Cover for a box of mains wiring on a pump motor, taken off when a capacitor is changed.

- Box rim: 156 × 188 mm outside, with a 131 × 163 mm opening.
- Four bosses for 3.5 × 13 tapping screws at 70.5 mm to each side of the centre and 86.5 mm to front and back. Heads are 6.6 mm across, and at least 8 mm of thread must enter the boss.
- Sponge gasket on the rim: 1.5 mm free, 1 mm clamped.
- No wire or electric part may be fixed to the cover.
- Oil drips and an occasional knock from above; live parts below, so flame-retardant and insulating.
- 3,000 a year are needed.

A plain shell does the job, moulded in PC-ABS V0 for its flame rating and toughness. The wall is 2.5 mm, except at the screw seats, with 1.25 mm radii in the inside corners.

The edge rises 6 mm, then the sides slope in to a raised top 14 mm above the lid's underside. The raised shape is stiffer than a flat sheet of the same wall, and drips run off its sloping sides.

Only the shell's 2.5 mm edge presses on the gasket along the sides, so light screws are enough to squeeze the sponge.

At each corner the top is cut away to a seat 3 mm thick with a 4 mm hole. The screw heads sit low, and a 13 mm screw still enters the boss by 9 mm after the seat and the clamped gasket.

The model, in CadQuery:

```python
"""Box lid."""

import cadquery as cq

WALL = 2.5
BLEND = WALL / 2
BOX_RIM = (156, 188)
BOX_SCREWS = [(x, y) for x in (-70.5, 70.5) for y in (-86.5, 86.5)]
BOX_LID_STEP, BOX_LID_H = 6, 14


def tapered(z, at, size, r, height, draft):
    """A rounded block with draft, narrowing as it leaves level z; a negative height goes down."""
    section = cq.Sketch().rect(*size).vertices().fillet(r)
    return (
        cq.Workplane("XY", origin=(*at, z))
        .workplane(invert=height < 0)
        .placeSketch(section)
        .extrude(abs(height), taper=draft)
    )


def inside_corners(solid):
    """The hollow edges of the solid that are longer than two walls are thick."""
    corners = []
    for edge in solid.Edges():
        if edge.Length() <= 2 * WALL:
            continue
        middle = edge.positionAt(0.5)
        faces = edge.ancestors(solid, "Face").Faces()
        if len(faces) != 2:
            continue
        across = faces[0].normalAt(middle) - faces[1].normalAt(middle)
        # smooth edges have no corner; beside a hollow edge there is material
        if across.Length > 0.01 and solid.isInside(middle + across.normalized() * 0.01):
            corners.append(edge)
    return corners


def box_lid_body(wall=0):
    body = tapered(0, (0, 0), (BOX_RIM[0] - 2 * wall, BOX_RIM[1] - 2 * wall), 6 - wall, BOX_LID_STEP - wall, 3)
    body = body.union(
        tapered(BOX_LID_STEP - wall, (0, 0), (BOX_RIM[0] - 7 - wall, BOX_RIM[1] - 7 - wall), 9, BOX_LID_H - BOX_LID_STEP, 38)
    )
    for x, y in BOX_SCREWS:  # screw wells
        depth = BOX_LID_H + 1 - (0 if wall else BOX_LID_STEP / 2)
        body = body.cut(
            tapered(BOX_LID_H + 1, (x * 1.1, y * 1.08), (27 + 2 * wall, 27 + 2 * wall), 6 + wall, -depth, 3)
        )
    return body


lid = box_lid_body().cut(box_lid_body(WALL))
lid = lid.newObject(inside_corners(lid.solids().val())).fillet(BLEND)
lid = lid.cut(cq.Workplane("XY").pushPoints(BOX_SCREWS).circle(4 / 2).extrude(BOX_LID_STEP / 2))

result = lid
```
